- The wall by which a combat robot's rear box hangs on its machinery bay. Quantity 1.
- Datum: middle of the wall's foot. Its front face is flush with the ends of two side rails, 638 mm apart, whose tops are 210 mm up.
- An 8 mm wooden capping strip goes on top, level with the rails.
- Bay: two aluminium angles on the front face, with M8 bolts 167 mm either side, 48 and 138 mm up. With the box off the ground each upper bolt pulls 320 N.
- Behind: 28 mm square wooden posts centred 305 mm out; 28 mm wide blocks centred 277 mm out, in the top 40 mm; a batten centred 23 mm up; the floor's front edge, from the foot to 9 mm up.
- Two battery leads pass 60 mm to the right, 125 mm up, in a grommet for a 22 mm hole.
- An aerial wire ends 93 mm to the right, 184 mm up.

This wall carries the whole box, so it is the thick one: 12 mm plywood, routed and painted. The upper bolts pull 320 N, 138 mm inward of the corner posts. That bends the upper half of the wall with about 44 N m; over a strip 100 mm high it makes 18 MPa, which plywood takes. Thin plastic sheet would flex and creep round the bolts.

It is 638 mm wide, to fit between the rails, and 202 mm high, which leaves room for the capping strip.

Three countersunk screw holes a side go into the posts, one a side into the blocks, and four into the batten. The pull of the bolts is thus spread over posts, blocks and batten. The M8 holes are 9 mm, so the box lines up with the bay easily. The 22 mm lead hole and a pilot hole for the aerial's screw complete it.

CAD program (OpenSCAD, mm):

```openscad
// Front wall, lying on its rear face.
//
// The origin is the middle of the foot on that face; y runs up the wall, z forward to the bay, and x to the robot's left.

$fn = 96;

LEFT = 1;
RIGHT = -1;
SIDES = [LEFT, RIGHT];
CLEAR_4 = 4.5;
CLEAR_8 = 9;
PILOT_4_2 = 3;
BASE_Z = 30;
BAY_IN = 131;
SIDE_T = 18;
PLY_T = 12;
BAY_OUT = BAY_IN + SIDE_T;
POST_Z = 123;
POST_GAUGE = 18;
POST_PITCH = 90;
BOX_HALF = 340;
BOX_TOP = 240;
WALL_T = 3;
RAIL_W = 18;
RAIL_H = 28;
BOX_POST = 28;
LIPPING_H = 8;
FLOOR_T = 9;
FLOOR_Z = BASE_Z + FLOOR_T;
RAIL_OUT = BOX_HALF - WALL_T;
RAIL_IN = RAIL_OUT - RAIL_W;
BOX_POST_X = RAIL_IN - BOX_POST / 2;
BOX_MID_Z = (FLOOR_Z + BOX_TOP) / 2;
LOW_RAIL_Z = FLOOR_Z + RAIL_H / 2;
BLOCK_H = 40;
GROMMET_X = -60;
GROMMET_Z = 155;
GROMMET_D = 22;

// Places in the robot, as [x, z]
POST_LEVELS = [POST_Z - POST_PITCH / 2, POST_Z + POST_PITCH / 2];
BOX_BOLTS = [for (s = SIDES, z = POST_LEVELS) [s * (BAY_OUT + POST_GAUGE), z]];
FRONT_POST_SCREWS = [for (s = SIDES, z = [-73, 0, 73]) [s * BOX_POST_X, BOX_MID_Z + z]];
BLOCK_SCREWS = [for (s = SIDES) [s * (BOX_POST_X - BOX_POST), BOX_TOP - BLOCK_H / 2]];
FRONT_BATTEN_SCREWS = [for (x = [-246, -82, 82, 246]) [x, LOW_RAIL_Z]];
GROMMET_AT = [GROMMET_X, GROMMET_Z];
AERIAL_SCREW = [-93, 214];

eps = 0.01;

// Holes through the wall at each place.
module drill(places, d) {
    for (p = places)
        translate([p.x, p.y - BASE_Z, -eps])
            cylinder(d = d, h = PLY_T + 2 * eps);
}

module countersink(places, d, head) {
    sink = (head - d) / 2;
    drill(places, d);
    for (p = places)
        translate([p.x, p.y - BASE_Z, PLY_T - sink])
            cylinder(r1 = d / 2, r2 = head / 2 + eps, h = sink + eps);
}

module plate(width, height, thickness) {
    translate([-width / 2, 0, 0])
        cube([width, height, thickness]);
}

difference() {
    plate(2 * RAIL_IN, BOX_TOP - LIPPING_H - BASE_Z, PLY_T);
    countersink(concat(FRONT_POST_SCREWS, BLOCK_SCREWS, FRONT_BATTEN_SCREWS), CLEAR_4, 8);
    drill(BOX_BOLTS, CLEAR_8);
    drill([GROMMET_AT], GROMMET_D);
    // Pilot hole for a screw that cuts its own thread.
    drill([AERIAL_SCREW], PILOT_4_2);
}
```
